A robot's bumper hoop slides back 40 mm when it touches something. Two parallel rods carry it, and this is one of them. Lengths run rearward from the back of the hoop's 32 mm tube.

- The rod's front end is welded to the tube, which is mild steel.
- A spring seat with a 12.1 mm bore is then slid on from behind, up to the tube, and surrounds the first 38 mm.
- The guide reaches from 78 to 148 mm at rest; its slots are 12.5 mm high.
- The spring pushes the hoop forward with about 80 N; the rod must hold it against the guide's rear face.
- Right behind that, a 12 mm long collar, bore 12 mm, serves as the sensor's target.
- Worst load: a foot near the hoop's corner, 340 N down on this rod, at the tube's centre.
- Wet floor, detergent, grit; it must slide without grease.
- 600 a year.

The foot's load acts 16 + 78 = 94 mm ahead of the guide, so it bends the rod with 32 N m. A 12 mm rod sees 32,000/170 = 188 MPa, below the 210 MPa at which 304 yields. The margin is modest, but this is a misuse load.

Bright stainless bar already has the finish and size for sliding, and it won't rust where a coating would wear off. The lathe therefore only faces the ends, chamfers them and cuts one groove. That groove is 1.2 mm wide and 9 mm across, starts at 148 mm, and takes a standard E-clip which rests on the guide. It lies behind the guide, away from the bending.

The rod is 164 mm long, so it carries the collar's whole length and ends 2.5 mm beyond it. The shank is masked when the hoop is coated.

The front end has a 3 mm chamfer, which lets the weld, made with 309L wire, stay below the shank's surface. A 0.5 mm chamfer is too small for a sound weld, and a bead that stands out past the 12 mm shank keeps the spring seat off the tube, as the seat has only 0.05 mm of room all round.

The part in FreeCAD (millimetres):

```python
"""Bumper rod."""

import FreeCAD as App
import Part
from FreeCAD import Vector

SPRING_FITTED = 70
GUIDE_LENGTH = 70
ROD_CLIP = 8 + SPRING_FITTED + GUIDE_LENGTH


def turned(*corners):
    """Revolves a profile of (radius, z) about z."""
    points = [Vector(radius, 0, z) for radius, z in corners]
    profile = Part.Face(Part.makePolygon(points + points[:1]))
    return profile.revolve(Vector(0, 0, 0), Vector(0, 0, 1), 360)


def grooved(radius, z, width=1.2):
    """The corners of a groove that begins at z, going up; at its usual width, for an E-clip DIN 6799 9."""
    return [(radius, z), (4.5, z), (4.5, z + width), (radius, z + width)]


# The front chamfer holds the weld to the tube, below the shank's surface
result = turned((0, 0), (3, 0), (6, 3), *grooved(6, ROD_CLIP), (6, ROD_CLIP + 15), (5, ROD_CLIP + 16), (0, ROD_CLIP + 16))
Part.show(result)
```
